- Upper side beam of a bolted hull section, 1,220 mm long over its end frames. A sling pin stands out of it.
- Datum: mid-length, x forward; the outer face looks away from the hull.
- Frames, 12 mm thick, at both ends have notches 79 mm deep and 80.6 mm high for it; its outer face stands 1 mm proud of their edge.
- Skin panel on the outer face: M8 screws at x = -450, 0 and 450.
- Sling pin: 44.6 mm shank, 80 mm long, at x = -540, square to the outer face. A vertical 13 mm cross-pin keeps it in.
- Sling load: 24 kN, vertical, 97 mm outside the outer face.
- Dives to 2,000 m; must fill and drain.
- Make 6 a year.

The notches fix the outside at 80 mm square, which leaves the wall free. Stock 6061-T6 tube, sawn to 1,220 mm, needs no tooling.

The sling sets the wall at 12 mm. The pin levers on both walls, and the outer one takes 24 kN x 171 / 68 = 60 kN. On 45 x 12 mm that is 112 MPa of bearing pressure. The same wall gives the M8 skin screws 12 mm of thread, so no inserts are needed.

The pin's 45 mm hole lies 58 mm from the end frame's inner face, so the load soon reaches the frame and bends the beam little. The offset load also twists the tube: 24 kN x 137 mm, measured from the tube's axis, makes about 30 MPa of shear.

Two 14 mm holes, through top and bottom, let water in and air out. Holes are drilled after welding, so that they line up.

The part in FreeCAD (millimetres):

```python
"""Aft lifting beam."""

import FreeCAD as App
import Part
from FreeCAD import Vector

X_NOSE, X_FORE, X_AFT, X_TAIL = 3500, 1900, -2180, -3400  # faces between the sections
SECTIONS = {"Fore": (X_FORE, X_NOSE), "Mid": (X_AFT, X_FORE), "Aft": (X_TAIL, X_AFT)}
SKIN_SCREW_X = {"Fore": (-690, -230, 230, 690), "Mid": (-1950, -1380, -810, -240, 240, 810, 1380, 1950), "Aft": (-450, 0, 450)}
LIFT_PIN_X = {"Fore": (2070, 3460), "Mid": (-1890,), "Aft": (-3330,)}
BEAM, BEAM_WALL = 80, 12
FLOOD_D, FLOOD_IN = 14, 240  # every hollow piece but the housings fills with water
STOCK_D = 45
PIN_D = 13  # spring pins


def drill(shape, places, direction, d, depth):
    return shape.cut([Part.makeCylinder(d / 2, depth, place, direction) for place in places])


def centre(section):
    return sum(SECTIONS[section]) / 2


def span(section):
    return SECTIONS[section][1] - SECTIONS[section][0]


def box_beam(length, screws=(), pins=(), size=BEAM, wall=BEAM_WALL):
    """Square tube along x, its outer face toward +y."""
    inner = size - 2 * wall
    beam = Part.makeBox(length, size, size, Vector(-length / 2, -size / 2, -size / 2))
    beam = beam.cut(Part.makeBox(length, inner, inner, Vector(-length / 2, -inner / 2, -inner / 2)))

    down = Vector(0, 0, -1)
    inward = Vector(0, -1, 0)
    beam = drill(beam, [Vector(way * (length / 2 - FLOOD_IN), 0, size / 2) for way in (1, -1)], down, FLOOD_D, size)
    if screws:
        beam = drill(beam, [Vector(x, size / 2, 0) for x in screws], inward, 8, wall)
    for x in pins:
        beam = drill(beam, [Vector(x, size / 2, 0)], inward, STOCK_D, size)
        beam = drill(beam, [Vector(x, 0, size / 2)], down, PIN_D, size)
    return beam


section = "Aft"
lifting = True

result = box_beam(span(section), SKIN_SCREW_X[section], [x - centre(section) for x in LIFT_PIN_X[section] if lifting])
Part.show(result)
```
